Design the wall between the hold and the petrol machinery bay of a small aluminium boat; it must stay tight with the hold flooded to the deck. Taking heights from the keel line, the bottom rises at 17° to a 4 mm chine strip at 240 mm, 785 mm out. The sides run from 842 mm out there to 913 mm at the deck's underside, 747 mm up. The keel bar is 8 mm thick and 60 mm high. A hatch 1,360 mm wide crosses above; its shut covers lie 794 mm up and press on a soft seal 20 mm high that wants 6 mm of squeeze. A 100 kg person may stand there. A floor 260 mm up, posts 40 mm wide on that floor, 135 and 405 mm each side of centre, and a beam under the deck will be welded to its aft face. It takes two M20 cable glands, 60 mm each side and 180 mm up, and an M20 drain, 26 mm to port and 30 mm up. Ten a year.

Tightness asks for one plate with few holes, so this is a single laser-cut sheet of 4 mm 5052-H32, cut to the hull section with 0.15 mm weld gaps and notched closely round the keel bar and chine strips.

The plate does not stop at the deck. A tongue 1,359.7 mm wide rises through the hatch to 780 mm above the keel line. That leaves 14 mm under the covers, the squeezed height of the seal, so the tongue closes the bay. It is no hard prop: at 6 mm of squeeze the seal bears 0.08 N/mm, or 109 N over the whole tongue, against the 981 N of a person. The covers then sink until the seal lies flat, and only there does the tongue carry them; on 100 mm of its edge that is 981/(100 x 4) = 2.5 MPa.

With the hold flooded, the widest panel is outboard of the posts, about 450 mm across. At the foot of the posts the head is about 0.49 m, or 4.9 kPa: 0.0049 x 450²/(2 x 4²) = 31 MPa.

The only openings are three of 20.2 mm, for the two glands and the drain. The drain sits close beside the keel, where the last water gathers.

CAD program (FreeCAD, mm):

```python
"""Aft bulkhead. It rises through the hatch as a cross coaming, and shuts the machinery bay off from the hold.
Drawn on XY as seen from the hold: X to port, Y up, with the keel line at Y = 590."""

import math
import FreeCAD as App
import Part
from FreeCAD import Vector

sin, cos, tan = (lambda angle, f=f: f(math.radians(angle)) for f in (math.sin, math.cos, math.tan))
SIDES = (1, -1)  # port, starboard

SEAM = 0.15  # root gap of a weld
KEEL_Z = 590
DEADRISE = 17
CHINE_Z = 830
CHINE_T = 4
CHINE_LAP = 0.5
SIDE_X = 913
FLARE = 8
DECK_Z = 1340
DECK_T = 3
UNDER_DECK = DECK_Z - DECK_T - SEAM
KEEL_T = 8
KEEL_TOP = 650
FRAME_T = 4
CONDUIT_X = 60
CONDUIT_Z = 770
DRAIN_AT = (26, 488)
HOLD_DRAIN_Z = 620
LEAF_X = 720
COAMING_IN = 38
COAMING_T = 4
COAMING_H = 30
HATCH_IN = COAMING_IN + COAMING_T / 2  # the deck's edge, flush with the coaming


def outline(corners):
    """A face from corners (x, y)."""
    points = [Vector(x, y, 0) for x, y in corners]
    return Part.Face(Part.makePolygon(points + points[:1]))


def mirrored(half):
    return [*half, *((-x, y) for x, y in reversed(half))]


def hull_section():
    """The inside of the hull across a station, notched for keel bar and chine strips."""
    shelf = CHINE_Z + CHINE_T + SEAM
    notch = ((CHINE_Z - KEEL_Z) * cos(DEADRISE) - CHINE_LAP) / sin(DEADRISE) - SEAM  # it fits the strip's inner edge, so that one bead seals the corner
    slot = KEEL_T / 2 + SEAM
    keel = KEEL_TOP + SEAM
    bottom = [(x, KEEL_Z + x * tan(DEADRISE) + SEAM / cos(DEADRISE)) for x in (slot, notch)]
    side = [(SIDE_X + (z - DECK_Z) * tan(FLARE) - SEAM / cos(FLARE), z) for z in (shelf, UNDER_DECK)]
    return outline(mirrored([(slot, keel), *bottom, (notch, shelf), *side]))


def frame_plate(openings, tongue):
    """A frame or bulkhead, drawn on XY and FRAME_T thick toward -Z."""
    through = Vector(0, 0, -FRAME_T)
    plate = hull_section().extrude(through).fuse(tongue.extrude(through))
    return plate.cut(openings).removeSplitter()


def holes(d, *places):
    return [Part.makeCylinder(d / 2, FRAME_T + 2, Vector(x, y, -FRAME_T - 1)) for x, y in places]


def both_sides(x, y):
    return [(side * x, y) for side in SIDES]


x = LEAF_X - HATCH_IN - SEAM

result = frame_plate(
    holes(20.2, *both_sides(CONDUIT_X, CONDUIT_Z), (DRAIN_AT[0], HOLD_DRAIN_Z)),
    tongue=outline(mirrored([(x, DECK_Z - 10), (x, DECK_Z + COAMING_H)])),
)
Part.show(result)
```
